So that a 40 N tug on a 7 mm mains cord doesn't reach the plug, this clip holds the cord where it is led sideways across a steel handle tray. The tray is 1 mm thick with its top at z 1; its front edge, rolled back, leaves a gap 1.6 mm high that opens at y 336.5 and is 3.5 mm deep. All the tray's sizes here are bare; paint adds about 0.075 mm to each face. Behind lies a finger window, centred at x 62.3, 53.8 mm wide from y 307 to 322, widened to 56 mm up to y 310.2, with notches 55.7 mm wide at y 311.65–314.45; fingers need 40 mm of its width, the clip goes on without tools, it sits beside mains parts indoors, and 50,000 are needed a year.

Three hooks, 21.2 mm apart, make the cord weave: the outer two open forwards and the middle one backwards, so a sideways pull presses the cord into one hook or another. Their roofs, 1.9 mm thick at the tip, end at z 13.5. Sloping ribs stiffen the posts, and a 7 mm cord still fits between them and the roof.

The clip drops into the wide part of the window and slides forward 3.6 mm. Its 1.6 mm plate, thinned to 1.3 mm from y 336.2 forwards, goes 3.2 mm under the rolled edge, which holds it down, and barbs on two side arms snap into the notches, which stops it sliding back. The arms bend 0.9 mm, once, and then lie free. They leave 44 mm between them for fingers.

The front edge is thin because paint narrows the gap to 1.45 mm, 0.15 mm less than the full plate. Thinning alone would leave it loose: 0.1 mm of play over the 3.2 mm lifts the barbs, 28 mm behind the front, by 0.1 × 28 / 3.2 = 0.9 mm, and so out of their notches. Four pointed crush ribs on top of the thin edge, 0.25 mm high, running front to back and sloped at their front ends, take up the play. With them the edge is 1.55 mm high, so the rolled edge crushes their tips by 0.1 mm. The tips are then flattened over about 1 × 0.12 mm each and press with 4 × 1 × 0.12 × 60 = 29 N; with friction above and below, the clip slides in at some 20 N by estimate, which thumbs can push.

The arms are 1 mm thick and 7.6 mm long from root to barb, so the snap strains their roots by 1.5 × 1 × 0.9 / 7.6² = 2.3 %, and PC-ABS bears about 2.5 %. Arms of 2.2 mm would be too stout, at 5 %. Only the feet that join them to the plate are wider, 4.4 mm.

PC-ABS V0 is flame-retardant and, with arms this thin, tough enough for the snap. It is injection moulded; openings through the plate under each hook let the core form the roofs, so no slides are needed. The holding force, about 50 N by estimate, needs a test.

CAD program (FreeCAD, mm):

```python
"""Cord clip."""

import math

import FreeCAD as App
import Part
from FreeCAD import Vector

THICK = 1.0
HANDLE_END = 340
HEM = 3.5
CLIP_X = 62.3
WINDOW_W = 53.8
WINDOW_Y = (307, 322)
CLIP_Y, CLIP_T, HOOK_TOP, HOOK_T, HOOK_PITCH, DRAFT = (322.3, 336), 1.6, 13.5, 2.2, 21.2, 2
RIB_T, RIB_TOP = 1, 7
ARM_W, ARM_FOOT, ARM_TIP, BARB, BARB_Y = 1, 4.4, 311, 0.8, (311.8, 312.3, 314.3)  # the barb's catching face, land and ramp
TUCK = HEM - 0.3
EDGE_Y, EDGE_T, CRUSH = HANDLE_END - HEM - 0.3, 1.3, 0.25  # the plate's thin front edge, which clears the hem's paint, and its crush ribs


def block(xs, ys, zs):
    size = [abs(b - a) for a, b in (xs, ys, zs)]
    return Part.makeBox(*size, Vector(min(xs), min(ys), min(zs)))


def prism(points, along):
    return Part.Face(Part.makePolygon(points + points[:1])).extrude(along)


def plate(axis, at, t, corners):
    """An outline, t thick from at along the axis. A third number rounds its corner."""
    if axis == "x":
        points, along = [Vector(at, c[0], c[1]) for c in corners], Vector(t, 0, 0)
    else:
        points, along = [Vector(c[0], c[1], at) for c in corners], Vector(0, 0, t)
    body = prism(points, along)
    for point, corner in zip(points, corners):
        if len(corner) == 3:
            middle = point + along * 0.5
            edge = min(body.Edges, key=lambda e: e.CenterOfMass.distanceToPoint(middle))
            body = body.makeFillet(corner[2], [edge])
    return body


def drafted(width, depth, height):
    """A post on the plate's underside level, whose sides lean in by the draft."""
    foot, tip = width / 2, width / 2 - height * math.tan(math.radians(DRAFT))
    outline = [(-foot, THICK), (foot, THICK), (tip, THICK + height), (-tip, THICK + height)]
    return prism([Vector(x, -depth / 2, z) for x, z in outline], Vector(0, depth, 0))


HOOKS = [(CLIP_X - HOOK_PITCH, 7.8, 1), (CLIP_X, 11.5, -1), (CLIP_X + HOOK_PITCH, 7.8, 1)]  # middle, width, the way it opens


def hook_parts(x, width, way):
    """One hook of the cord clip with its two ribs, and the room under its roof, which goes down through the plate."""
    half, under = (CLIP_Y[1] - CLIP_Y[0]) / 2, HOOK_TOP - HOOK_T
    post = drafted(width, 2 * half + 2, HOOK_TOP)
    room = plate(
        "x", -width, 2 * width,
        [(HOOK_T + 0.4 - half, 0), (half + 0.3, 0), (half + 0.3, under + 0.4), (HOOK_T + 0.8 - half, under - 0.6, 3)],
    ).common(post)
    ribs = drafted(width + 2 * RIB_T, 2 * half + 2, RIB_TOP).common(plate(
        "x", -width, 2 * width,
        [(0.4 - half, THICK), (half - 0.5, THICK), (half - 0.5, THICK + CLIP_T), (HOOK_T - half, RIB_TOP), (0.7 - half, RIB_TOP)],
    ))
    hook = plate(
        "x", -width, 2 * width,
        [(-half, THICK), (half - 0.5, THICK), (half - 0.5, HOOK_TOP, 1), (0.4 - half, HOOK_TOP, 3)],
    ).common(post)
    rims = [e for e in hook.Edges if abs(e.CenterOfMass.x) > 1 and e.CenterOfMass.z > THICK + 1]
    hook = hook.makeFillet(0.6, rims).fuse(ribs)
    return [
        part.rotated(Vector(0, 0, 0), Vector(0, 0, 1), 90 - 90 * way).translated(Vector(x, sum(CLIP_Y) / 2, 0))
        for part in (hook, room)
    ]


def make_cord_clip():
    """It drops into the handle's window and slides forward under the hem, until the barbs of its two arms snap into their notches."""
    half, top, heel, hem, (catch, land, ramp) = WINDOW_W / 2 - 0.2, THICK + CLIP_T, WINDOW_Y[1] - 0.1, HANDLE_END - HEM, BARB_Y
    arm = [(half - ARM_W, ARM_TIP), (half, ARM_TIP), (half, catch), (half + 0.2 + BARB, catch), (half + 0.2 + BARB, land), (half, ramp),
           (half, heel, 1.5), (half - ARM_FOOT, heel), (half - ARM_FOOT, heel - 2), (half - ARM_W, heel - 2, 1)]
    edge = THICK + EDGE_T
    clip = plate(
        "x", CLIP_X - half + 0.4, 2 * half - 0.8,
        [(CLIP_Y[0], THICK), (hem + TUCK, THICK), (hem + TUCK, edge - 0.4), (hem + TUCK - 0.7, edge), (EDGE_Y, edge), (EDGE_Y, top), (CLIP_Y[0], top)],
    )
    # Pointed crush ribs on the thin edge, between the openings of the outer hooks; they slope down to the front
    for i in (-3, -1, 1, 3):
        x = CLIP_X + i * HOOK_PITCH / 4
        ridge = prism(
            [Vector(x + u, CLIP_Y[1], edge + v) for u, v in ((-0.3, -CRUSH), (0.3, -CRUSH), (0, CRUSH))],
            Vector(0, 3, 0),
        )
        slope = plate("x", x - 1, 2, [(CLIP_Y[1] - 1, edge - 0.1), (hem + 2.2, edge - 0.1), (CLIP_Y[1] - 1, edge + 0.6)])
        clip = clip.fuse(ridge.common(slope))
    for side in (-1, 1):
        clip = clip.fuse(plate("z", 0.1, top - 0.1, [(CLIP_X + side * x, *rest) for x, *rest in arm]))
        clip = clip.fuse(block((CLIP_X + side * (half - ARM_FOOT), CLIP_X + side * (half - 0.4)), (heel - 1, CLIP_Y[0]), (THICK, top)))
    for sizes in HOOKS:
        hook, room = hook_parts(*sizes)
        clip = clip.fuse(hook).cut(room)
    return clip.removeSplitter()


result = make_cord_clip()
Part.show(result)
```
